Low shelves and door frames hit the skirt of a floor scrubber, and this bumper protects its right half from the centre line round to the rear. It lies on a 4 mm rubber curtain whose outer face, measured from the machine's front centre at floor level, runs across at x 0, turns a corner of 26 mm radius, follows y 274 to x 413 and then slants inward to x 586, y 230; the curtain's top edge is at z 126. Five flush screw heads, 14 across, lie in the curtain at z 112, two free screw holes for 4.8 mm screws pass through it at the same height near x 465 and x 560, and corner rollers above z 136 stand out 14 mm from the curtain at the side. Water and detergent splash it, and the yearly need is 2,000.

Rubber strip does this job without a mould. The band is cut flat from 6 mm EPDM sheet and bent round the skirt during assembly. At the 26 mm corner its outer face stretches by about 3 / 29 = 10%, which rubber takes easily.

It is 41 mm tall, from z 85 up to the curtain's top edge at 126. That covers the five screw heads, which span z 105 to 119, so these can't scratch a wall.

With 6 mm of thickness the band stays 8 mm inside the rollers at the side. Tall walls therefore meet the rollers first, and the band takes what passes under them.

Its back is self-adhesive. Two screws hold the slanting tail as well, since a glued strip starts to peel at its free end.

CAD program (CadQuery, mm):

```python
"""Right band."""

import math
import cadquery as cq

SKIRT_X = 4
SKIRT_Y = 270
SKIRT_R = 22
KINK = 413
SKIRT_END = (586, 226)
CURTAIN = 4
BAND = 6
BAND_Z = (85, 126)
SCREW_Z = 112

TAPER = cq.Vector(SKIRT_END[0] - KINK, SKIRT_END[1] - SKIRT_Y)
NORMAL = cq.Vector(-TAPER.y, TAPER.x).normalized()
HALF_TURN = math.atan2(-TAPER.y, TAPER.x) / 2


def bends(out):
    """The corner and the kink of the skirt's line, moved outwards."""
    return [
        cq.Vector(SKIRT_X - out, SKIRT_Y + out),
        cq.Vector(KINK + out * math.tan(HALF_TURN), SKIRT_Y + out),
    ]


def upright(points):
    """Selects the upright edges at these two points."""
    a, b = [cq.selectors.NearestToPointSelector((p.x, p.y, sum(BAND_Z) / 2)) for p in points]
    return a + b


inner = bends(CURTAIN)
outer = bends(CURTAIN + BAND)
end = inner[1] + TAPER
profile = [
    cq.Vector(inner[0].x, 1),
    *inner,
    end,
    end + NORMAL * BAND,
    *outer[::-1],
    cq.Vector(outer[0].x, 1),
]

band = (
    cq.Workplane("XY", origin=(0, 0, BAND_Z[0]))
    .polyline([(p.x, p.y) for p in profile])
    .close()
    .extrude(BAND_Z[1] - BAND_Z[0])
    .edges(upright(inner))
    .fillet(SKIRT_R + CURTAIN)
    .edges(upright(outer))
    .fillet(SKIRT_R + CURTAIN + BAND)
)

screws = (
    cq.Workplane(cq.Plane(origin=(KINK, SKIRT_Y, SCREW_Z), xDir=TAPER, normal=NORMAL))
    .workplane(offset=-1)
    .pushPoints([(TAPER.Length * f, 0) for f in (0.3, 0.85)])
    .circle(5.5 / 2)
    .extrude(13)
)

result = band.cut(screws)
```
